Please design the inner half of a belt guard; a box-shaped cover closes it from outside. Datum: the rotor's axis, x rearward along the belt, depth from this part's inner face.

- In front it lies on a spacer with M8 tapped holes at (-73, 0) and (92, ±30). Four screw heads of 17.5 mm stand there on a 62 mm square round the axis, turned by 1.1° from x toward up, and a 38 mm sleeve turns in the middle.
- At the rear a fixed round housing of 59.9 mm passes through. When the belt is tensioned, its centre shifts between x = 706 and 738, and with that from 0.4 mm below the belt's centre line to 0.2 above it. A 75 mm washer on the plate's inner side and a clip on its outer side, 4 mm apart, sit on the housing and hold the plate's rear end in depth.
- The belt's back runs 64 mm from the axis at most.
- The cover measures 150 mm inside, from x = -88 to 801. It is held by M5 screws through its long walls at x = 40, 350 and 660, 27 mm deep.

It carries only its own weight and the cover's, under vibration and flying grass. 120 a year.

Most of this part is set by what passes through it, so it's a flat plate with two folded edges: 3 mm S235, stiff enough not to drum over nearly 890 mm.

The long edges fold outward by 37 mm, to go inside the cover's walls. They measure 149 mm outside, 0.5 mm less on each side than the cover does inside: at an equal 150, powder coats of 0.08 mm on both parts would make the fit 0.3 mm too tight. Once coated, about 0.3 mm is left on each side. Pressed-in M5 nuts take the cover's screws, so the cover comes off alone for a belt change. The flanges' inner faces stand 71.5 mm from the axis, 7.5 clear of the belt.

The front is held by three screws. Round the shaft is a 42 mm hole, with four 20 mm holes that let the plate come off over the bearing's screw heads. At the rear a 61 mm wide slot follows the housing through its 32 mm of travel, with half a millimetre on each side; at x = 706, where the housing stands 0.4 mm low, about 0.1 mm is left under it once coated. It is laser cut, brushed, folded and powder coated.

The part in build123d (millimetres):

```python
"""Guard back. The rotor's axis is x = z = 0; the inner face lies at y = 403, and depth runs along +y."""

import math
from build123d import *

CUT = Mode.SUBTRACT
CLEAR = {3: 3.4, 5: 5.5, 6: 6.6, 8: 9, 10: 11, 12: 13.5}  # clearance holes, ISO 273
CLINCH = {5: (6.4, 8.7, 2), 6: (8.7, 11, 4)}  # self-clinching nuts: hole, body, height
PIVOT = (-62, 168)  # the rear housing's axis (x, z) on the machine
ROTOR = (-788, 182)
STUB_D = 60
BEARING_BOLTS = [(ROTOR[0] + dx, ROTOR[1] + dz) for dx in (-31, 31) for dz in (-31, 31)]
ARM_SLIDE = (12, 20)
GUARD = [(-90, 35), (-48, 77), (755, 77), (803, 30)]  # upper half, from the rotor along the belt
GUARD_Y, GUARD_T, GUARD_BACK_T, GUARD_SCREW_Y, GUARD_SCREW_X = (403, 460), 2, 3, 430, [40, 350, 660]
GUARD_BACK_SCREWS = [(-73, 0), (92, -30), (92, 30)]
FLANGE_PLAY = 0.5  # between each flange and the cover's wall, before both are powder coated
GUARD_TILT = math.degrees(math.atan2(ROTOR[1] - PIVOT[1], PIVOT[0] - ROTOR[0]))


def polar(centre, radius, angle):
    return centre[0] + radius * math.cos(math.radians(angle)), centre[1] + radius * math.sin(math.radians(angle))


def bearing_of(a, b):
    """The direction from a to b, in degrees."""
    return math.degrees(math.atan2(b[1] - a[1], b[0] - a[0]))


def swung(point, centre, angle):
    return polar(centre, math.dist(point, centre), bearing_of(centre, point) + angle)


def on_y(y, points):
    """A side view's corners (x, z, radius) set at y."""
    return [(p[0], y, *p[1:]) for p in points]


def wire_through(points, size, close=True):
    """Straight lines through corners of `size` coordinates; one more number rounds that corner."""
    spots, edges, runs = [Vector(*p[:size]) for p in points], [], []
    for k, (p, spot) in enumerate(zip(points, spots)):
        if len(p) == size:
            runs.append((spot, spot))
            continue
        back, on = (spots[k - 1] - spot).normalized(), (spots[(k + 1) % len(spots)] - spot).normalized()
        half = math.radians(back.get_angle(on)) / 2
        runs.append((spot + back * (p[size] / math.tan(half)), spot + (back + on).normalized() * (p[size] / math.sin(half) - p[size]), spot + on * (p[size] / math.tan(half))))
    for k, run in enumerate(runs):
        if len(run) == 3:
            edges.append(Edge.make_three_point_arc(*run))
        if (close or k < len(runs) - 1) and (runs[(k + 1) % len(runs)][0] - run[-1]).length > 1e-6:
            edges.append(Edge.make_line(run[-1], runs[(k + 1) % len(runs)][0]))
    return Wire(edges)


def discs(d, *places, mode=Mode.ADD):
    with Locations(*places):
        Circle(d / 2, mode=mode)


def slot(a, b, width, mode=CUT):
    SlotCenterPoint(((a[0] + b[0]) / 2, (a[1] + b[1]) / 2), b, width, mode=mode)


def drill(d, way, depth, *places):
    add([Solid.make_cylinder(d / 2, depth, Plane(origin=p, z_dir=way)) for p in places], mode=CUT)


def flange(a, b, way, inset=0):
    """A panel that stands on the edge a to b and reaches `way`."""
    a, b = Vector(a), Vector(b)
    a, b = a + (b - a).normalized() * inset, b - (b - a).normalized() * inset
    return [tuple(p) for p in (a, b, b + Vector(way), a + Vector(way))]


def shared_edge(one, other):
    """Where two panels lie on one line: a point, the direction, and how far each of them reaches along it."""
    for a, b in zip(one, one[1:] + one[:1]):
        way = (b - a).normalized()
        for c, d in zip(other, other[1:] + other[:1]):
            reach = sorted((p - a).dot(way) for p in (c, d))
            if all((p - a).cross(way).length < 1e-4 for p in (c, d)) and min(reach[1], (b - a).length) - max(reach[0], 0) > 1:
                return a, way, [[0, (b - a).length], reach]


def folded(t, r, toward, *panels):
    """Sheet of thickness t. The panels are one of its skins, the metal lies `toward` that side of the first; each further panel
    is bent from the first earlier one that it shares an edge with, at the inner radius r, with reliefs where needed."""
    corners = [[Vector(*p[:3]) for p in panel] for panel in panels]
    faces = [Face(wire_through(panel, 3)) for panel in panels]
    spin = [sum((a.cross(b) for a, b in zip(c, c[1:] + c[:1])), Vector()).normalized() for c in corners]
    metal, bends = [spin[0] * math.copysign(1, spin[0].dot(Vector(toward)))], []
    for k in range(1, len(panels)):
        j, (origin, way, reaches) = next((j, edge) for j in range(k) if (edge := shared_edge(corners[j], corners[k])))
        lo, hi = max(s[0] for s in reaches), min(s[1] for s in reaches)
        middle = origin + way * ((lo + hi) / 2)
        into = [u if faces[i].is_inside(middle + u * 0.5) else -u for i in (j, k) for u in [spin[i].cross(way)]]
        angle, outer = 180 - into[0].get_angle(into[1]), metal[j].dot(into[1]) > 0
        metal.append(spin[k] if (spin[k].dot(into[0]) > 0) == outer else -spin[k])
        back = (r + t * outer) * math.tan(math.radians(angle / 2))
        for i, u, reach in zip((j, k), into, reaches):
            cuts = [(lo, hi, back)]
            for end, over, sign in ((lo, lo - reach[0], -1), (hi, reach[1] - hi, 1)):
                cuts.append((end, end + sign * (over + 3 * back + t), back) if over < back + 3 * t else (end, end + sign * 1.5 * t, back + t))
            for s0, s1, depth in cuts:
                patch = Face(Wire.make_polygon([origin + way * s + u * d for s, d in ((s0, -1), (s1, -1), (s1, depth), (s0, depth))]))
                faces[i] = faces[i].cut(patch).faces()[0]
        bends.append((j, k, origin, way, into, back, angle, outer, lo, hi))
    solids = [Solid.extrude(face, n * t) for face, n in zip(faces, metal)]
    for j, k, origin, way, into, back, angle, outer, lo, hi in bends:
        for i, u in zip((j, k), into):
            ends = [(Vector(v) - origin).dot(way) for v in faces[i].vertices() if abs((Vector(v) - origin).dot(u) - back) < 1e-4]
            lo, hi = max(lo, min(ends)), min(hi, max(ends))
        root = origin + into[0] * back
        section = Face(Wire.make_polygon([root + way * s + metal[j] * d for s, d in ((lo, 0), (hi, 0), (hi, t), (lo, t))]))
        solids.append(Solid.revolve(section, angle, Axis(root + metal[j] * (r + t if outer else -r), into[1].cross(into[0]))))
    add(solids[0].fuse(*solids[1:], tol=1e-5).clean())


def across(y):
    """The side view's sketch plane at y; it faces the left."""
    return Plane.XZ.offset(-y)


Y = (0, 1, 0)
Z = (0, 0, 1)


def guard_holes():
    return [swung((x - ROTOR[0], z - ROTOR[1]), (0, 0), GUARD_TILT) for x, z in BEARING_BOLTS]


gap, half, span = GUARD_T + 1, GUARD[1][1] - GUARD_T - FLANGE_PLAY, math.dist(ROTOR, PIVOT)
upper = [(GUARD[0][0] + gap, GUARD[0][1] - 1), (GUARD[1][0] + 3, half), (GUARD[2][0] - 3, half), (GUARD[3][0] - gap, GUARD[3][1] - 1)]
plate = on_y(GUARD_Y[0], upper + [(x, -z) for x, z in upper[::-1]])
with BuildPart() as back:
    folded(GUARD_BACK_T, 3, Y, plate, *(flange(plate[k], plate[k + 1], (0, GUARD_SCREW_Y + 10 - GUARD_Y[0], 0)) for k in (1, 5)))
    drill(CLINCH[5][0], Z, 2 * half, *((x, GUARD_SCREW_Y, -half) for x in GUARD_SCREW_X))
    with BuildSketch(across(GUARD_Y[0])):
        Circle(21)
        discs(20, *guard_holes())  # it comes off over the bearing's screws
        discs(CLEAR[8], *GUARD_BACK_SCREWS)
        slot((span - ARM_SLIDE[1], 0), (span + ARM_SLIDE[0], 0), STUB_D + 1, Mode.ADD)
    extrude(amount=-GUARD_BACK_T, mode=CUT)

result = back.part
```
